- Backs a soft rubber wiper at the end of a ball-guided carriage and spreads the clamping force over it.
- Datum: midway between two M3 screws that stand 14 mm apart, at z = ±7. y runs toward the raceway.
- The wiper is 1.5 mm thick when free. Rigid collars round both screws, 5.3 mm across, set the plate's distance at 1.25 mm.
- The cap under the wiper reaches from y = −5.5 to 7.5 and z = ±10.5.
- The raceway's steel face slides past at y = 8.5 and must not be touched. On the other side the head of a screw begins at y = −7.75.
- The end of a 1 mm retaining wire comes out at y = 5, z = 0, and needs holding in place.
- First part to meet chips and dust, in grease and workshop damp.
- Quantity: 4,800 a year.

Chips hit this piece first and it sits in grease and damp, so I use 304 stainless. It is flat with three holes, so laser cutting and tumbling do it without a tool.

At 1 mm thick it bridges from the screws to the wiper's edges. The outline repeats the cap's, 13 × 21 mm with 3 mm corners. That supports the rubber everywhere except the lip, which has to flex, and leaves 1 mm to the raceway and 2.25 mm to the screw head.

The screw holes are 3.4 mm, smaller than the collars, so the plate lands on them and the squeeze is the same on every piece. A 1.3 mm hole holds the wire's end with 0.15 mm of play all round.

The model, in OpenSCAD:

```openscad
// Wiper plate.
//
// The origin is the middle of the balls' turn, 3 mm from the brief's datum toward the raceway, on the face against the wiper.
// x runs along the brief's y, and y along its z.

$fn = 96;

CLEARANCE_3 = 3.4;  // ISO 273 medium
ROW_Y = 39;
TURN_R = 5;
TURN_Y = ROW_Y - TURN_R;
GUIDE_GAP = 0.5;  // from the line of the balls to each raceway's face
FLANK_Y = ROW_Y - GUIDE_GAP;
RETURN_H = 21;
RETURN_IN = 8.5;
RETURN_CORNER = 3;
RETURN_SCREWS = [[-3, -7], [-3, 7]];  // from the middle of the turn
HOOK_Y = 2;
HOOK_HOLE_D = 1.3;
WIPER_PLATE_T = 1;

module return_outline() {
    offset(r = RETURN_CORNER)
        offset(delta = -RETURN_CORNER)
            translate([-RETURN_IN, -RETURN_H / 2])
                square([RETURN_IN + FLANK_Y - TURN_Y, RETURN_H]);
}

linear_extrude(height = WIPER_PLATE_T)
    difference() {
        return_outline();
        for (p = RETURN_SCREWS)
            translate(p)
                circle(d = CLEARANCE_3);
        translate([HOOK_Y, 0])
            circle(d = HOOK_HOLE_D);
    }
```
